A pool cleaner scrubs with two rotating brushes. This is the soft, replaceable outer part of one; 60,000 a year.

Datum: the brush axis, at the core's outer end.
- Core: a hard cone of radius 23.4 at the datum, narrowing by 0.55° a side over 99.6 of usable length.
- A cross screw sits in the core 23.6 from the datum. Its head is 4.2 across, stands 1.8 proud, and must be reachable with the sleeve in place.
- Floor: 43 from the axis. The brush must wipe it over the whole length, without unswept stripes.
- The hull's recess has a radius of 50.
- It turns at 133 rpm with 0.3 N m and must not slip on the core.
- Tiles, liner and rough concrete, in chlorinated water. It must not scratch a liner.

Wiping a liner without scratching calls for soft fins, so the sleeve is one TPE moulding with its fins on it. They reach a radius of 44 mm, 1 mm past the floor, so each bends as it passes, and they stay 6 mm clear of the recess.

There are 16 rows. The fins are 18 mm high, 2.2 mm thick at the root and 1.4 mm at the tip, and are cut into lengths of up to 21.3 mm with 4.8 mm gaps, so they flex separately. Every second row is shifted by half a pitch, and its fins sweep the gaps of the row before.

The bore follows the core's cone but is 0.5 mm tight on the radius, a stretch of 2%, which grips it. A 4.4 mm hole surrounds the screw's head and keys the sleeve against slipping. It lies in a gap between fins, where a screwdriver gets in.

The gaps between the fins are undercut along the axis, so the mould opens in eight radial splits. They part along the shifted rows, and the other rows and the screw's hole lie in line with the draw. With only four splits, half the rows would stand at 22.5° to the draw and lock in the steel.

The model, in CadQuery:

```python
"""Brush sleeve. z runs outward along the brush axis; the datum, the core's outer end, is at z = 106.6."""

import math
import cadquery as cq

CORE_DRAFT = 0.55
BRUSH_R, SLEEVE_R, BRUSH_IN, BRUSH_OUT = 44, 26, 7, 106.6
FIN_ROWS, FIN_PITCH, FIN_GAP = 16, 26.1, 4.8
CORE_R = 23.4
CROSS_X = 83
SLEEVE_GRIP = 0.5


def lean(height, angle):
    return abs(height) * math.tan(math.radians(angle))


def core_r(z):
    return CORE_R - lean(BRUSH_OUT - z, CORE_DRAFT)


rows = []
for first in (BRUSH_IN, BRUSH_IN - FIN_PITCH / 2):
    spans = [(max(first + k * FIN_PITCH, BRUSH_IN), min(first + (k + 1) * FIN_PITCH - FIN_GAP, BRUSH_OUT)) for k in range(5)]
    fins = cq.Workplane("XY")
    for a, b in spans:
        if b > a:
            fins.add(
                cq.Workplane("XY", origin=(0, 0, a))
                .polyline([(SLEEVE_R - 1.5, -1.1), (BRUSH_R, -0.7), (BRUSH_R, 0.7), (SLEEVE_R - 1.5, 1.1)])
                .close()
                .extrude(b - a)
            )
    rows.append(fins)

sleeve = (
    cq.Workplane("XZ")
    .polyline([
        (core_r(BRUSH_IN) - SLEEVE_GRIP, BRUSH_IN),
        (SLEEVE_R - 0.7, BRUSH_IN),
        (SLEEVE_R, BRUSH_OUT),
        (CORE_R - SLEEVE_GRIP, BRUSH_OUT),
    ])
    .close()
    .revolve(360, (0, 0, 0), (0, 1, 0))
)
for k in range(FIN_ROWS):
    sleeve = sleeve.union(rows[k % 2].rotate((0, 0, 0), (0, 0, 1), k * 360 / FIN_ROWS))
sleeve = sleeve.cut(cq.Workplane("YZ", origin=(20, 0, CROSS_X)).circle(4.4 / 2).extrude(7))

result = sleeve
```
